Design the catch that locks a plug-in server power supply in its slot and frees it under one thumb. Heights are from the case's underside, depths from the panel's outer face, and widths from the case's side wall, outer face. The wall is 0.76 mm thick, with its inner face free from 17 to 73 mm deep, above 20 mm. From the panel to 16.5 mm deep, the wall is open above 37.4 mm. The slot's catch edge is 7 mm deep and 38 mm up, and takes a tooth up to 3 mm out. Behind the panel an inlet fills the space up to 33 mm high; the lid lies at 39. A notch in the panel, open above 37.4 mm, ends 14.3 mm in from the wall. The thumb pushes inwards 30 mm in front of the panel, 21-34 mm up, with at most 15 N. In front, a mains plug 22 mm across is centred 13.7 mm in. The catch must hold a 100 N pull. 200,000 a year.

A single stamping of 0.91 mm stainless 420, formed soft and then hardened, replaces lever, pivot and spring. The flat arm fits between inlet and lid but is stiff sideways, so an upright leaf, 8.5 mm high with 25 mm free, does the bending. It is riveted to the wall at its inner end.

I estimate 11 N at the thumb with the arm against the notch: the leaf is then sprung by 4.3 mm of travel and 2.7 mm of overbend, both taken at the panel. At the leaf's root that gives 11 × 81 / 1.17 = 760 MPa, which hardened 420 bears.

The tooth stands out 2.6 mm, with a square face against withdrawal and a 33° ramp for entry. A pull acts outside the leaf's line, so it turns the tooth further into its slot. A pip fills the leaf's 0.4 mm gap to the wall and sets the rest position. On a leaf formed straight it only touches the wall, and no force keeps the tooth out. The leaf is therefore overbent towards the wall before it is hardened, by 2.3° at its root and 1.4° at its front end. Once it is riveted, the pip presses on the wall with about 16 N, and the arm lies as the program has it. With 3° at the root alone, the arm would rest tipped 1.4° inwards, and the tooth would lose 0.4 mm.

In front the lever rises and its cheek slopes down outside the plug, ending in a tongue with a window for a thumb pad. Freeing the tooth takes about 6 mm at the thumb, but the tongue stands only 2.4 mm from the plug's side. A plug long enough to lie beside the tongue must therefore be pulled out first. Bends have an inner radius of 1.5 thicknesses.

CAD program (FreeCAD, mm):

```python
"""Latch, drawn as riveted in place.

Origin: on the case's underside and the panel's outer face, midway across the case.
x runs into the case; the side wall's outer face lies at y = -34.
"""

import math
import FreeCAD as App
import Part
from FreeCAD import Vector

WIDTH = 68
HEIGHT = 40
T = 0.76  # sheet of base and cover
HALF = WIDTH / 2
INSIDE = HALF - T
LATCH_BAY_X = 73.5
RIVET_D = 2
RIVET_HOLE = 2.1
LATCH_T, LATCH_R = 0.91, 1.5  # formed soft, to a radius in thicknesses, then hardened to a spring
ARM_Z, ARM_Y = 37.7, -24  # underside and inner edge of the flat arm
TOOTH_X, TOOTH_OUT, TOOTH_LAND, TOOTH_RAMP = 7.5, 2.6, 3.2, 33
RISER_X, LEAF_Z, LEAF_H, LEAF_ROOT = (17.5, 26), 20.7, 8.5, 51
LEAF_GAP = 0.4
LEAF_STEP = 8
PIP_D = 3
LEVER_JOG_X, LEVER_JOG_ANGLE, LEVER_Y = -3.8, 38, (-18.3, -31)
CHEEK_X, CHEEK_ANGLE = (-7.5, -12), 50  # the lever's edge slopes down and out, round the mains plug
LEVER_END = -36.5
THUMB_X, THUMB_Y, THUMB_W, THUMB_Z, SHOULDER_Z = -30, -34.6, 11, 21, 34
BARB_Z = 25
BARB_W = 4
BARB_H = 3
BACK, OUT, UP = Vector(1, 0, 0), Vector(0, -1, 0), Vector(0, 0, 1)
RIVETS = [(x, LEAF_Z + 2 * RIVET_D) for x in (LEAF_ROOT + 3, LATCH_BAY_X - 5)]
PIP = Vector(sum(RISER_X) / 2, LEAF_GAP - INSIDE, RIVETS[0][1])


def tan(degrees):
    return math.tan(math.radians(degrees))


def folded(normal, middle_line, t=T, r=1):
    """The section of a sheet that is bent along its middle line, to an inner radius of r thicknesses."""
    edges = []
    # up one side of the sheet and back down the other
    for line in (middle_line, middle_line[::-1]):
        ways = [(b - a).normalize() for a, b in zip(line, line[1:])]
        sides = [normal.cross(way) * (t / 2) for way in ways]
        start, end = line[0] + sides[0], line[-1] + sides[-1]
        for i, corner in enumerate(line[1:-1]):
            half_angle = ways[i].getAngle(ways[i + 1]) / 2
            setback = (r + 0.5) * t * math.tan(half_angle)
            a = corner - ways[i] * setback + sides[i]
            b = corner + ways[i + 1] * setback + sides[i + 1]
            inward = (ways[i + 1] - ways[i]).normalize()
            centre = corner + inward * ((r + 0.5) * t / math.cos(half_angle))
            middle = centre - inward * centre.distanceToPoint(a)
            edges += [Part.makeLine(start, a), Part.Arc(a, middle, b).toShape()]
            start = b
        edges += [Part.makeLine(start, end), Part.makeLine(end, line[-1] - sides[-1])]
    return Part.Face(Part.Wire(edges))


def round_corners(plate, corners, radius):
    """Fillet the upright edges of a plate of full height at the given corners."""
    centres = [Vector(x, y, HEIGHT / 2) for x, y in corners]
    edges = [e for e in plate.Edges if any(e.CenterOfMass.isEqual(c, 1e-5) for c in centres)]
    return plate.makeFillet(radius, edges)


t, wing = LATCH_T, LEVER_JOG_X + 0.7
arm, top, leaf, thumb = ARM_Z + t / 2, HEIGHT - t / 2, LEAF_GAP - INSIDE + t / 2, THUMB_Y + t / 2
tip, root, edge, relief = -HALF - TOOTH_OUT, leaf + 2.5 * t, LEVER_Y[1] + 1.5 * t, CHEEK_X[0] + 1.2
jog_end = LEVER_JOG_X - (top - arm) / tan(LEVER_JOG_ANGLE)
ramp_end = TOOTH_X + TOOTH_LAND + (-INSIDE - tip) / tan(TOOTH_RAMP)
cheek = (LEVER_Y[1] - thumb) * tan(CHEEK_ANGLE)

outline = [
    (RISER_X[1], root), (RISER_X[1], root + 3), (RISER_X[0], ARM_Y), (wing, ARM_Y), (wing, LEVER_Y[0]),
    (LEVER_END, LEVER_Y[0]), (LEVER_END, edge), (relief, edge), (relief, -INSIDE),
    (TOOTH_X, -INSIDE), (TOOTH_X, tip), (TOOTH_X + TOOTH_LAND, tip), (ramp_end, -INSIDE), (ramp_end, root),
]
plan = Part.Face(Part.makePolygon([Vector(x, y, 0) for x, y in outline + outline[:1]])).extrude(UP * HEIGHT)
plan = round_corners(plan, [(TOOTH_X, tip), (TOOTH_X + TOOTH_LAND, tip)], 0.5)
plan = round_corners(plan, [(wing, ARM_Y)], 1.2)
plan = round_corners(plan, [(LEVER_END, LEVER_Y[0])], 2)
latch = folded(
    OUT,
    [Vector(RISER_X[1], 0, arm), Vector(LEVER_JOG_X, 0, arm), Vector(jog_end, 0, top), Vector(LEVER_END, 0, top)],
    t, LATCH_R,
).extrude(OUT * -tip).common(plan)

# spring leaf, drawn as riveted; it is formed with 2.3 degrees more towards the wall at LEAF_ROOT, and 1.4 at its front end
riser = folded(
    BACK,
    [Vector(RISER_X[0], root, arm), Vector(RISER_X[0], leaf, arm), Vector(RISER_X[0], leaf, LEAF_Z)],
    t, LATCH_R,
).extrude(BACK * (RISER_X[1] - RISER_X[0]))
spring = folded(
    UP,
    [Vector(RISER_X[1], leaf, LEAF_Z), Vector(LEAF_ROOT - LEAF_GAP / tan(LEAF_STEP), leaf, LEAF_Z),
     Vector(LEAF_ROOT, leaf - LEAF_GAP, LEAF_Z), Vector(LATCH_BAY_X - 1, leaf - LEAF_GAP, LEAF_Z)],
    t, LATCH_R,
).extrude(UP * LEAF_H)
pip = Part.makeCylinder(PIP_D / 2, LEAF_GAP, PIP, OUT)
latch = latch.fuse(riser).fuse(spring).fuse(pip).cut(pip.translated(Vector(0, t, 0)))
for x, z in RIVETS:
    latch = latch.cut(Part.makeCylinder(RIVET_HOLE / 2, HALF, Vector(x, 0, z), OUT))

# cheek, with a slanted end
cheek_sheet = folded(
    BACK,
    [Vector(CHEEK_X[0], edge, top), Vector(CHEEK_X[0], LEVER_Y[1], top),
     Vector(CHEEK_X[0], thumb, top - cheek), Vector(CHEEK_X[0], thumb, SHOULDER_Z)],
    t, LATCH_R,
).extrude(BACK * (LEVER_END - CHEEK_X[0]))
slope = math.hypot(cheek, LEVER_Y[1] - thumb)
slant = Part.Face(Part.makePolygon([
    Vector(CHEEK_X[0], -0.9, -2 * t),
    Vector(CHEEK_X[1], 0.8 - slope, -2 * t),
    Vector(CHEEK_X[1], -2 * slope, -2 * t),
    Vector(CHEEK_X[0], -2 * slope, -2 * t),
    Vector(CHEEK_X[0], -0.9, -2 * t),
])).extrude(UP * (4 * t))
slant.Placement = App.Placement(Vector(0, LEVER_Y[1], top), App.Rotation(BACK, CHEEK_ANGLE))
latch = latch.fuse(cheek_sheet).cut(slant)

# the cap's tongue
tongue = Part.makeBox(THUMB_W, t, SHOULDER_Z - THUMB_Z, Vector(THUMB_X - THUMB_W / 2, THUMB_Y, THUMB_Z))
window = Part.makeBox(BARB_W, t, BARB_H, Vector(THUMB_X - BARB_W / 2, THUMB_Y, BARB_Z))
window = window.makeFillet(0.5, [e for e in window.Edges if abs(e.CenterOfMass.y - thumb) < 1e-5])
latch = latch.fuse(tongue.cut(window)).removeSplitter()

result = latch
Part.show(result)
```
